A sliding link carries the pull of a gripper's screw drive out of its dry housing to two jaws in the sea, at up to 30 bar.

Datum: the cross pin's axis with the jaws shut; distances in mm toward the drive.
- Screw: M6, turning, tip at 38. A nut on it ends at 54.5 and must not be touched.
- Gland: 10 bore from 34 to 10, with two O-rings of 1.5 cord at 24 and 14, in grooves 12.3 in diameter. The link is pushed in from the drive's side.
- Housing bore: 14 up to a stop face at 43, then 10.5.
- Stroke: 8 away from the drive opens the jaws; the link itself must end it at the stop face.
- Jaws: two levers with a 4.4 gap between them, worked by a 5 mm pin pressed into the link.
- The screw pulls with up to 770 N; the sea's pressure on the link adds to it.
- The link must not turn.
- 50 a year.

Sliding seals in sea water want a hard, smooth surface that does not rust, so the rod is turned from 316 and its shank polished. At 9.9 mm in diameter it runs free in the gland. At 30 bar the sea adds 3 x 77 = 231 N to the screw's pull, about 1,000 N in all.

The rear end lies at 53, 1.5 mm clear of the nut. A collar there, 12 mm in diameter and 2 thick, meets the stop face after 8 mm. The bore for the screw is 21 mm deep with 18 mm of thread. With the jaws shut the screw's tip is 3 mm short of the thread's end, and with them open 7 mm stay engaged.

The front end is 8.7 mm in diameter behind a short taper, so it passes the O-rings, about 9.3 mm inside, without cutting them. It is milled to a tongue 4 mm thick, which sits between the levers and cannot turn. Beside the pin's hole about 13.7 mm² remain, so 1,000 N gives 73 MPa.

The part in CadQuery (millimetres):

```python
"""Push rod, along z, with the drive toward -z. The brief's datum, the cross pin's axis with the jaws shut, is at z = 214."""

import cadquery as cq

PIN_PRESS = 0.02
SCREW_D = 6
ROD_D = 10
ROD_PLAY = 0.1
ROD_BACK = 161
ROD_TAP = 21
ROD_COLLAR = (12, 2)
ROD_LEAD_IN = (0.6, 2)
TONGUE_T, TONGUE_Z, ROD_PIN = 4, (206, 219.5), 5
JAW_Z = 218
STROKE = 8


def push_rod_section():
    """The half section of the rod through (radius, z), with its chamfers."""
    (root, end), r, collar, shoulder = TONGUE_Z, (ROD_D - ROD_PLAY) / 2, ROD_COLLAR[0] / 2, ROD_BACK + ROD_COLLAR[1]
    tip = r - ROD_LEAD_IN[0]
    return cq.Workplane("XZ").polyline([
        (SCREW_D / 2, ROD_BACK),
        (collar - 0.4, ROD_BACK),
        (collar, ROD_BACK + 0.4),
        (collar, shoulder),
        (r, shoulder),
        (r, root - ROD_LEAD_IN[1]),
        (tip, root),
        (tip, end - 0.8),
        (tip - 0.8, end),
        (0, end),
        (0, ROD_BACK + ROD_TAP),
        (SCREW_D / 2, ROD_BACK + ROD_TAP),
    ]).close()


rod = push_rod_section().revolve(360, (0, 0), (0, 1))

tongue_sides = (
    cq.Workplane("XY", origin=(0, 0, TONGUE_Z[0]))
    .pushPoints([(0, side * (TONGUE_T + ROD_D) / 2) for side in (-1, 1)])
    .rect(ROD_D, ROD_D)
    .extrude(TONGUE_Z[1])
)
pin_hole = (
    cq.Workplane("XZ", origin=(0, 0, JAW_Z - STROKE / 2))
    .circle((ROD_PIN - PIN_PRESS) / 2)
    .extrude(ROD_D / 2, both=True)
)

result = rod.cut(tongue_sides).cut(pin_hole)
```
